- In each side of a robot's wrist, this shaft takes the drive from a spur gear to a large bevel wheel at right angles.
- Positions are measured from the bevel wheel's axis, along the shaft (mm).
- Bevel wheel: module 3, 49 straight teeth, 23 face width, shift -0.35. Reduction about 4.1.
- Taper roller bearings, 25 × 52 × 16.25, at 85–101.25 and 166–182.25. Both go on from the rear.
- Spacer tubes, 26 × 32, at 101.25–166 between the bearings' inner rings and at 182.25–190 between the rear one and the spur gear.
- Spur gear: 20 bore, 32 long, 6 mm keyway, at 190–222, held from its end.
- The housing leaves a bore of 33 from 49.5, 38 from 52 and 46 from 60 to 84.5.
- Torque: 49 N·m rated and 86 N·m peak, reversing, in oil.
- Make 3,000 a year. Only mills are available for bevel teeth.

Twelve teeth against 49 give 4.08. At their small end the roots are only about 22 mm across, less than the 25 mm shaft, so a separate pinion couldn't be bored to fit it. Teeth and shaft are one piece of 16MnCr5.

The body is turned, then the tooth gaps are milled one by one. The teeth are case-hardened and lapped with their wheel. With a shift of +0.35 they are 43.9 mm across at the large end, about 1 mm clear of the 46 mm bore all round.

Behind the teeth a 30 mm collar gives the front bearing its shoulder at 85 mm. Both journals are ground to 25 mm. Between them the shaft is 24.6 mm, so the front bearing slides over it freely. 

The rear end steps down to 20 mm for the gear and its key. Taken without the key seat, it bears about 55 MPa of shear at 86 N·m. The shaft ends 0.5 mm inside the gear's face, so that an M8 screw with a washer can clamp the gear, the spacers and both inner rings against the collar. As drawn, it doesn't yet. The bearings are 16.25 mm wide overall, but their inner rings only 15 mm, so the row is 2.5 mm short: the gear stops on the journal's end at 189 mm, and the inner rings keep 1.5 mm of play. A plain ring, 26 × 30 and 1.25 mm thick, must be added in front of the front inner ring, and another behind the rear one. Then 1.25 + 15 + 64.75 + 15 + 1.25 + 7.75 fill the 105 mm from collar to gear. The shaft stays as it is.

The part in build123d (millimetres):

```python
"""Side shaft."""

import math
from dataclasses import dataclass, replace
from build123d import *

X, Y, Z = Vector(1, 0, 0), Vector(0, 1, 0), Vector(0, 0, 1)
PITCH = {3: 0.5, 4: 0.7, 5: 0.8, 6: 1, 8: 1.25, 10: 1.5, 12: 1.75, 16: 2, 20: 2.5}  # ISO 261
TAP_DRILL = {3: 2.5, 4: 3.3, 5: 4.2, 6: 5, 8: 6.8, 10: 8.5, 12: 10.2, 16: 14, 20: 17.5}


@dataclass(frozen=True)
class Holes:
    """Like holes with their mouths at points, looking toward out. kind: drill, tap or ream."""

    points: list
    out: Vector
    d: float
    depth: float
    kind: str = "drill"
    through: bool = False
    fine: float = 0

    @property
    def pitch(self):
        return self.fine or PITCH[self.d]

    @property
    def pilot(self):
        if self.kind == "tap":
            return self.d - self.fine if self.fine else TAP_DRILL[self.d]
        return self.d - 0.2 if self.kind == "ream" else self.d

    @property
    def pilot_depth(self):
        if self.through or self.kind == "drill":
            return self.depth
        return self.depth + (2 * self.pitch if self.kind == "tap" else 1)

    def seen_from(self, place):
        """The same holes in the coordinates of a piece that stands at place."""
        local = Plane(place).to_local_coords
        return replace(self, points=[local(Vector(p)) for p in self.points], out=local(place.position + self.out))


@dataclass(frozen=True)
class Gear:
    module: float
    teeth: int
    shift: float = 0
    mate: int = 0  # teeth of the other wheel, on a bevel gear
    face: float = 0
    backlash: float = 0.06  # off this gear's teeth; a mesh has twice that, for centre errors, run-out and the quench
    pressure: float = 20

    @property
    def r(self):
        return self.module * self.teeth / 2

    @property
    def tip_d(self):
        return self.module * (self.teeth + 2 + 2 * self.shift)

    @property
    def rim(self):
        """A large wheel has a square rim; its pinion has the lead-in."""
        return self.tip_d if self.teeth > 60 else 0

    @property
    def cone(self):
        return math.atan2(self.teeth, self.mate)

    @property
    def cone_length(self):
        return self.r / math.sin(self.cone)


def facing(at, way):
    """A plane at a point, its normal along way and its x as near to X as can be (to Y, if it looks along X)."""
    across = Y if abs(way.X) > 0.9 else X
    return Plane(origin=at, x_dir=across - way * across.dot(way), z_dir=way)


def stepped(z, *steps):
    """(diameter, z) along a turned face that starts at z; each step is a diameter and where it ends."""
    points = []
    for d, end in steps:
        points += [(d, z), (d, end)]
        z = end
    return points


def half_section(outside, inside=(), edge=0.5, rim=0):
    """(radius, z) round the half section of a turned piece, its square outer edges chamfered as lead-ins, but for those on the diameter rim."""
    inside = inside or [(0, outside[0][1]), (0, outside[-1][1])]
    corners = [Vector(d / 2, z) for d, z in [*outside, *inside[::-1]]]
    points = []
    for before, here, after in zip(corners[-1:] + corners, corners, corners[1:] + corners):
        a, b = (here - before).normalized(), (after - here).normalized()
        size = min(edge, 0.4 * (here - before).length, 0.4 * (after - here).length)
        points += [here - a * size, here + b * size] if here.X not in (0, rim / 2) and a.cross(b).Z > 0.999 and size > 0.15 else [here]
    return [(round(p.X, 4), round(p.Y, 4)) for p in points]


TIGHT = 0.01  # mean interference of bearing rings: k5 on shafts, M7 in housings; shoulders, spacers and circlips take the thrust
LAPPED = 0.01  # the backlash off each bevel gear; they are lapped in pairs and shimmed
WRIST_FACE_X = 190
BEVEL_PINION = Gear(3, 12, 0.35, 49, 23, LAPPED)
KEYS = {5: (5, 3, 2.3), 6: (6, 3.5, 2.8), 8: (7, 4, 3.3), 10: (8, 5, 3.3)}  # DIN 6885: height, depth in the shaft, depth in the hub


@dataclass(frozen=True)
class Round:
    """A turned piece along z: half section, teeth (gear, from, to), keyway of its bore (width, bore) and key seats (width, shaft, middle, length)."""

    section: list
    teeth: tuple = ()
    keyway: tuple = ()
    key_seats: tuple = ()


def on_cone(gear, scale, height):
    """(diameter, z from the apex) of a point of a bevel gear, so many modules above its pitch cone; scale 1 is the heel."""
    s, n = gear.cone_length * scale, (height + gear.shift) * gear.module * scale
    return round(2 * (s * math.sin(gear.cone) + n * math.cos(gear.cone)), 2), round(s * math.cos(gear.cone) - n * math.sin(gear.cone), 2)


def toe(gear):
    return 1 - gear.face / gear.cone_length


SIDE_SEAT_X, SIDE_REAR_X = 85, 166  # where the side shafts' bearings begin
SIDE_JOURNAL = 25
SIDE_WAIST = 24.6
SIDE_END = 20
SIDE_END_X = 221.5
SIDE_SHAFT = Round(half_section([on_cone(BEVEL_PINION, toe(BEVEL_PINION), 1), on_cone(BEVEL_PINION, 1, 1),
                                 *stepped(74.5, (30, SIDE_SEAT_X), (SIDE_JOURNAL + TIGHT, SIDE_SEAT_X + 17), (SIDE_WAIST, SIDE_REAR_X - 1),
                                          (SIDE_JOURNAL + TIGHT, WRIST_FACE_X - 1), (SIDE_END + TIGHT, SIDE_END_X))]),
                   key_seats=((6, SIDE_END, 202, 18),))


def polygon(points, plane=Plane.XY):
    return plane * Face(Wire.make_polygon(points))


def spun(profile, at=(0, 0, 0), way=Z):
    """A solid of revolution about way through at, from (radius, height) or (radius, height, fillet)."""
    face = polygon([p[:2] for p in profile])
    for r, h, *blend in profile:
        if blend:
            face = face.fillet_2d(blend[0], [face.vertices().sort_by_distance((r, h, 0))[0]])
    return facing(at, way) * Solid.revolve(Plane.XZ * face, 360, Axis.Z)


def block(x0, x1, y0, y1, z0, z1):
    return Solid.make_box(abs(x1 - x0), abs(y1 - y0), abs(z1 - z0), Plane((min(x0, x1), min(y0, y1), min(z0, z1))))


def cut(*solids):
    add(list(solids), mode=Mode.SUBTRACT)


def turn(section, mode=Mode.ADD):
    revolve(polygon(section, Plane.XZ), Axis.Z, mode=mode)


def drill(*sets):
    tools = []
    for holes in sets:
        r, pilot, deep = holes.d / 2, holes.pilot / 2, holes.pilot_depth
        floor = [(0, -deep - 1), (r, -deep - 1)] if holes.through else [(0, -deep - 0.6 * pilot), (pilot, -deep)]
        step = [(pilot, -holes.depth), (r, -holes.depth)] if deep > holes.depth else []
        tool = spun([*floor, *step, (r, 1), (0, 1)])
        tools += [facing(p, holes.out) * tool for p in holes.points]
    cut(*tools)


def half_tooth(gear, teeth, radius):
    """Half the angle that an involute tooth takes at a radius."""
    pressure = math.radians(gear.pressure)
    there = math.acos(min(1, gear.module * teeth / 2 * math.cos(pressure) / radius))
    return (math.pi / 2 + 2 * gear.shift * math.tan(pressure) - gear.backlash / gear.module) / teeth + math.tan(pressure) - pressure - math.tan(there) + there


def hob(gear, low, high):
    """Cuts the gaps of a spur gear; a tooth stands on +x."""
    tip, root = gear.tip_d / 2 + 0.05, gear.tip_d / 2 - 2.25 * gear.module
    start = max(root, gear.r * math.cos(math.radians(gear.pressure)))
    edges = []
    for k in range(gear.teeth):
        def at(radius, side, tooth=k):
            angle = 2 * math.pi * tooth / gear.teeth + side * half_tooth(gear, gear.teeth, radius)
            return Vector(radius * math.cos(angle), radius * math.sin(angle), low)
        for side in (-1, 1):
            edges.append(Edge.make_three_point_arc(*[at(r, side) for r in (start, (start + tip) / 2, tip)]))
            if start > root:
                edges.append(Edge.make_line(at(root, side), at(start, side)))
        edges += [Edge.make_line(at(tip, -1), at(tip, 1)), Edge.make_line(at(root, 1), at(root, -1, k + 1))]
    teeth, plane = Wire(edges), Plane.XY.offset(low)
    if gear.rim:
        turn(band(2 * root - 1, 2 * tip, low, high), Mode.SUBTRACT)
        add(Solid.extrude(Face(teeth, [Wire.make_circle(root - 0.5, plane)]), Z * (high - low)))
    else:
        cut(Solid.extrude(Face(Wire.make_circle(tip + 1, plane), [teeth]), Z * (high - low)))


def bevel_flank(gear):
    """(half width, height over the pitch cone) of a bevel gear's gap at its heel, from the root up: the involute of the back cone."""
    teeth = gear.teeth / math.cos(gear.cone)
    pitch_r, points = gear.module * teeth / 2, []
    for height in (-0.85, -0.6, -0.3, 0.1, 0.55, 1.05):
        radius = pitch_r + (height + gear.shift) * gear.module
        angle = math.pi / teeth - half_tooth(gear, teeth, radius)
        points.append((radius * math.sin(angle), radius * math.cos(angle) - pitch_r))
    return [(0, (gear.shift - 1.2) * gear.module), *points]


def bevel_point(gear, scale, across, height):
    """A point of the gap on +x, from the apex."""
    sin, cos = math.sin(gear.cone), math.cos(gear.cone)
    return Vector(gear.cone_length * sin + height * cos, across, gear.cone_length * cos - height * sin) * scale


def bevel(gear, apex=0, first=0, heel=1.03):
    """Cuts the gaps of a straight bevel gear, the first one so many degrees from +x."""
    wires = []
    for scale in (toe(gear) - 0.04, heel):
        (root, *left), (_, *right) = [[bevel_point(gear, scale, side * t, h) + Z * apex for t, h in bevel_flank(gear)] for side in (1, -1)]
        over = bevel_point(gear, scale, 0, (1.3 + gear.shift) * gear.module) + Z * apex
        wires.append(Wire([Edge.make_spline(left), Edge.make_three_point_arc(left[-1], over, right[-1]),
                           Edge.make_spline(right[::-1]), Edge.make_three_point_arc(right[0], root, left[0])]))
    gap = Solid.make_loft(wires, ruled=True)
    cut(*[gap.rotate(Axis.Z, first + k * 360 / gear.teeth) for k in range(gear.teeth)])


def key_seat(width, shaft, middle, length):
    with BuildSketch(Plane((shaft / 2 - KEYS[width][1], 0, middle), x_dir=Z, z_dir=X)) as slot:
        SlotOverall(length, width)
    extrude(slot.sketch, width, mode=Mode.SUBTRACT)


def keyway(width, bore):
    cut(block(0, bore / 2 + KEYS[width][2], -width / 2, width / 2, -200, 200))


def make_round(piece):
    with BuildPart() as part:
        turn(piece.section)
        if piece.keyway:
            keyway(*piece.keyway)
        for sizes in piece.key_seats:
            key_seat(*sizes)
        if piece.teeth:
            hob(*piece.teeth)
    return part.part


SIDE_SHAFT_TAP = Holes([(0, 0, SIDE_END_X)], Z, 8, 16, "tap")


def band(inner, outer, low, high, play=0):
    """The half section of a plain ring."""
    return [(inner / 2 - play, low - play), (outer / 2 + play, low - play), (outer / 2 + play, high + play), (inner / 2 - play, high + play)]


with BuildPart() as part:
    add(make_round(SIDE_SHAFT))
    drill(SIDE_SHAFT_TAP)
    bevel(BEVEL_PINION)

result = part.part
```
